Under the deck of a toy tank hangs a small gear motor. Its output axle is already located by the hull; what is missing is the piece that holds the case. Dimensions in mm, down from the deck's underside and sideways from the centre line.

- Gearbox case: 18.8 wide and 22.5 high, its top 2.25 down. It is held 17.5 in front of the axle.
- Two screws, 2.3 mm, come down through the deck at ±15.3 and reach 5.9 below it.
- Stalled, the motor's 0.04 N m pushes the case upward here with 2.3 N. Its weight, 0.3 N, hangs down.
- Two motor leads, 1.5 each, run forward beside it and must be held against a tug.
- A child fits the motor from below without tools, after this piece is in place.
- Hull walls at ±35. A sloping hull plate below has an opening for the gearbox, 30 wide; at 27.4 down, it ends 20.9 in front of the axle. 20,000 a year.

The large force goes upward, so a solid base takes it and the catches carry little more than the motor's weight. That makes a snap-in fork possible: a 2.25 mm base against the deck and two legs, 2 mm thick, with 0.05 mm to the case on each side.

Each leg's barb reaches 0.8 mm under the case, with 0.2 mm of play. Over a leg of 22.7 mm, springing it open strains the root by 1.5 x 2 x 0.8 / 22.7² = 0.5 %, which ABS bears easily.

The legs end 27.4 down, inside the hull plate's opening. Being 6 mm wide, they reach 17.5 + 3 = 20.5 in front of the axle, which leaves only 0.4 mm to the opening's end, so they can't grow wider forward.

Moulding suits 20,000 a year. The section is constant and 6 mm wide, drafted 0.6 degrees both ways from a parting through its middle. Side pins form the 1.8 mm pilot holes in the 7 mm bosses.

Two fingers on each boss leave a gap of 1.2 mm, with small nibs at the tips that keep the leads in. Both sides have them, so the mount fits either way round.

The gap squeezes each lead by 0.3 mm, to hold it against a tug: in a gap of 1.5 mm, as wide as a lead, it could slide through lengthwise. The nibs are only 0.1 mm high, which leaves a mouth of 1 mm to push the leads through.

CAD program (CadQuery, mm):

```python
"""Motor mount. A fork under the deck: the gearbox snaps in between its legs. The section lies in x and y, the deck on y = 0."""

from math import radians, tan
import cadquery as cq

DRIVE_AT = (-77, 35.5)
LEAD_IN = 0.3
FINE_DRAFT = 0.6
PLY = 2.5  # the deck's nominal thickness; the mould doesn't follow each batch of sheet
SCREW_D = 2.3
DECK_Z = 51.5
CASE_W = 22.5
CASE_HALF = 9.4
MOUNT_W, MOUNT_LEG, MOUNT_BARB, LATCH_PLAY = 6, 2, 0.85, 0.2
MOUNT_BASE = DECK_Z - PLY - DRIVE_AT[1] - CASE_W / 2
MOUNT_SCREW_Y = 15.3
MOUNT_PILOT = 1.8
MOUNT_BOSS_H = 7
CLIP_L, CLIP_T, CLIP_NIB = 4.8, 1.2, 0.1  # two fingers on each boss; one pair takes both leads
LEAD_D = 1.5
CLIP_GAP = LEAD_D - 0.3  # squeezes the leads, to hold them against a tug
CLIP_DROP = MOUNT_BOSS_H - CLIP_T - LEAD_D / 2


def drafted_prism(outline):
    """A part of the mount: that outline, drafted both ways from the parting at z = 0."""
    sections = []
    for z in (-MOUNT_W / 2, 0, MOUNT_W / 2):
        section = cq.Workplane("XY", origin=(0, 0, z)).polyline(outline).close()
        if z:
            section = section.offset2D(-abs(z) * tan(radians(FINE_DRAFT)), "intersection")
        sections.append(section.val())
    return cq.Workplane(obj=cq.Solid.makeLoft(sections, True))


inner = CASE_HALF + 0.05
outer, catch = inner + MOUNT_LEG, -MOUNT_BASE - CASE_W - LATCH_PLAY
boss_in, boss_out = MOUNT_SCREW_Y - SCREW_D, MOUNT_SCREW_Y + SCREW_D
half = [(boss_out, 0), (boss_out, -MOUNT_BOSS_H), (boss_in, -MOUNT_BOSS_H), (boss_in, -MOUNT_BASE), (outer, -MOUNT_BASE),
        (outer, catch - 2.4), (inner + 0.5, catch - 2.4), (inner - MOUNT_BARB, catch - 0.6), (inner - MOUNT_BARB, catch), (inner, catch), (inner, -MOUNT_BASE)]
root, tip = boss_out - CLIP_T, boss_out + CLIP_L
finger = [(root, 0), (tip - 1.2, 0), (tip - 0.8, -CLIP_NIB), (tip, LEAD_IN), (tip, CLIP_T), (root, CLIP_T)]
mount = drafted_prism([*[(-x, y) for x, y in half], *half[::-1]])
for side in (-1, 1):
    for way in (-1, 1):
        mount = mount.union(drafted_prism([(side * x, way * (CLIP_GAP / 2 + y) - CLIP_DROP) for x, y in finger][::side * way]))
pilots = (
    cq.Workplane("XZ")
    .pushPoints([(way * MOUNT_SCREW_Y, 0) for way in (-1, 1)])
    .circle(MOUNT_PILOT / 2)
    .extrude(MOUNT_BOSS_H)
)

result = mount.cut(pilots)
```
